The rear shell of a camera head that turns endlessly on a fixed neck, under water. Datum: the face behind it that carries the socket, z forward; angles from the top, clockwise seen from behind.

- Fixed neck: a 30 mm shoulder ends at z = 17.5; from there it is 22 mm or less.
- Two bearings, 30 mm outside, fill z = 25 to 40 with a spacer.
- Shaft seal, 28 mm outside, z = 19 to 23; a felt ring of 28 mm behind it.
- A coupling ring, 42 mm outside with a 30.3 mm bore, ends at z = 17 and must slide 4 mm forward to unscrew.
- Front housing: joint face at z = 45, bore 51 mm to z = 49.7, tapering to 50 mm at z = 50.5, then 50 mm to a floor at z = 53.5. M3 cone-point screws at z = 48, at 0, 180 and 270 degrees.
- Motor carrier: 46 mm disc seated at z = 40, four M2 screws at 18 mm radius. It keeps the bearings in.
- Knock: 200 N rearward. Must be gripped by hand.
- 150 a year.

Seal, bearings, motor carrier and front housing must share one axis, so I turn the shell from stainless 303 bar, with the bearing seat and both pilots concentric.

At the rear a 29.9 mm collar slips inside the coupling ring's bore and gives it 5.5 mm to back off. That leaves only 0.95 mm of wall round the seal. The outside then flares to 54.6 mm at the joint. 36 short flutes in twelve groups give wet fingers a hold.

In front, a spigot fits the 51 mm bore and carries a 1.5 mm O-ring. Three conical dimples lie 0.2 mm nearer the joint than the set screws, so tightening draws the faces together.

The 46 mm bore for the motor carrier runs under all this and leaves 0.8 mm behind the O-ring groove, the thinnest place. A 200 N knock enters at the joint face, and reaches the bearings through the four M2 screws, 50 N each.

The part in build123d (millimetres):

```python
"""Cone: the rear shell. Origin and z are the brief's, and x points to the top. The fork is the front housing, the mount the motor carrier."""

import math
from build123d import *

PITCH = {1.6: 0.35, 2: 0.4, 2.5: 0.45, 3: 0.5, 4: 0.7, 5: 0.8, 6: 1, 10: 1}  # M10 is a fine thread
GROOVE = {1: (1.4, 0.75), 1.5: (2, 1.15)}  # O-ring grooves by cord: width, and depth for a face seal; only the width is used here
POINT = math.tan(math.radians(20))  # of a 140 degree drill
LEAD = 0.4  # lead-in chamfers
TIGHT = 0.02  # half of it comes off the bearing seat's 30 mm, for a press fit
NECK_D = 30
PLUG_FROM = 17.5
DRAW = 0.2
SWIVEL_X = 95.5
HEAD_R, FORK_BACK, FORK_FLOOR = 29.5, -50.5, -42
FORK_PILOT, FORK_SEAL_D, FORK_PILOT_L = 51, 50, 4.7  # the cone's spigot is pushed straight in
CONE_PILOT_R = FORK_PILOT / 2 - 0.04
FORK_SCREW_AT = 3
FORK_SCREW_ANGLES = (0, 180, 270)
CONE_DIMPLE = 3
MOUNT_D = 46
MOUNT_SCREW_R = 18
CONE_FROM, CONE_LIP, CONE_BEARINGS, CONE_JOINT = 18, 22.5, 25, SWIVEL_X + FORK_BACK
CONE_GROOVE, CONE_END = CONE_JOINT + 5.5, SWIVEL_X + FORK_FLOOR - 0.2
NECK_BEARING, NECK_SHIM, NECK_SEAL, NECK_WIPER = (17, 30, 7), 1, (22, 28, 4), (21.2, 28, 1.5)  # 6903
NECK_SEAL_AT = PLUG_FROM + NECK_WIPER[2]
SUN_FROM = CONE_BEARINGS + 2 * NECK_BEARING[2] + NECK_SHIM
FLUTE_GROUPS, FLUTE_ANGLES = range(0, 360, 30), (-5.5, 0, 5.5)
FLUTE_R, FLUTE_D, FLUTE_TO = 22.3, 1.5, 34
AHEAD = (1, 0, 0)


def facing(at, way, x_dir=None):
    """A place at a point, its z along way."""
    return Location(Plane(at, x_dir, way) if x_dir else Plane(at, z_dir=way))


def polar(r, angle, centre=(0, 0)):
    return centre[0] + r * math.cos(math.radians(angle)), centre[1] + r * math.sin(math.radians(angle))


def outline(*points, plane=Plane.XZ):
    """A face through points (u, v); a third number rounds that corner."""
    with BuildSketch(plane) as sketch:
        with BuildLine():
            Polyline(*[p[:2] for p in points], close=True)
        make_face()
        for u, v, radius in (p for p in points if len(p) > 2):
            fillet(sketch.sketch_local.vertices().sort_by_distance((u, v, 0))[0], radius)
    return sketch.sketch


def bore(places, *steps):
    """Cuts a round hole at each place: steps are (diameter, depth) from the mouth inward."""
    points = [(0, 0), *[(d / 2, -depth) for d, depth in steps]]
    points += [(0, points[-1][1])] * (points[-1][0] > 0)
    cutter = Solid.revolve(outline(*points).face(), 360, Axis.Z)
    with Locations(*places):
        add(cutter, mode=Mode.SUBTRACT)


def tap(places, m, depth):
    """A blind thread, drilled two pitches deeper."""
    core, deep = m - PITCH[m], depth + 2 * PITCH[m]
    bore(places, (m, 0), (m, depth), (core, depth), (core, deep), (0, deep + POINT * core / 2))


def mount_screws():
    return [polar(MOUNT_SCREW_R, a) for a in (45, 135, 225, 315)]


def round_neck(r, z):
    """Places on the neck's axis system that face the fork's set screws."""
    return [Rot(0, 0, a) * facing((r, 0, z), AHEAD) for a in FORK_SCREW_ANGLES]


joint, pilot, land, root, groove_end = CONE_JOINT, CONE_PILOT_R, FORK_SEAL_D / 2 - 0.04, FORK_SEAL_D / 2 - 1.2, CONE_GROOVE + GROOVE[1.5][0]
inside, outer, floor = MOUNT_D / 2, (NECK_BEARING[1] - TIGHT / 2) / 2, SUN_FROM
collar, seal, wall, seal_end = NECK_D / 2 - 0.05, NECK_SEAL[1] / 2, NECK_SEAL[1] / 2 - 1.5, NECK_SEAL_AT + NECK_SEAL[2]
with BuildPart() as cone:
    revolve(outline((seal + LEAD, CONE_FROM), (collar - 0.3, CONE_FROM), (collar, CONE_FROM + 0.3), (collar, CONE_LIP), (18.5, CONE_LIP, 2), (20.5, 28), (23, FLUTE_TO), (25, FLUTE_TO + 1.5, 3), (HEAD_R - 2.2, joint),
                    (pilot, joint), (pilot, joint + FORK_PILOT_L - 0.2), (land, joint + FORK_PILOT_L + 0.3), (land, CONE_GROOVE), (root, CONE_GROOVE), (root, groove_end), (land, groove_end), (land, CONE_END - 0.3), (land - 0.3, CONE_END),
                    (inside + LEAD, CONE_END), (inside, CONE_END - LEAD), (inside, floor), (outer + LEAD, floor), (outer, floor - LEAD), (outer, CONE_BEARINGS), (wall, CONE_BEARINGS), (wall, seal_end),
                    (seal, seal_end), (seal, CONE_FROM + LEAD)), Axis.Z)
    tap([Pos(x, y, floor) for x, y in mount_screws()], 2, 4.7)
    bore(round_neck(pilot, joint + FORK_SCREW_AT - DRAW), (CONE_DIMPLE, 0), (0, CONE_DIMPLE / 2))
    with BuildSketch(Plane.XY.offset(FLUTE_TO)):  # grip
        with Locations(*[Rot(0, 0, turn + a) * Pos(FLUTE_R + 1, 0) for turn in FLUTE_GROUPS for a in FLUTE_ANGLES]):
            SlotCenterToCenter(2, FLUTE_D)
    extrude(amount=-8, mode=Mode.SUBTRACT)

result = cone.part
```
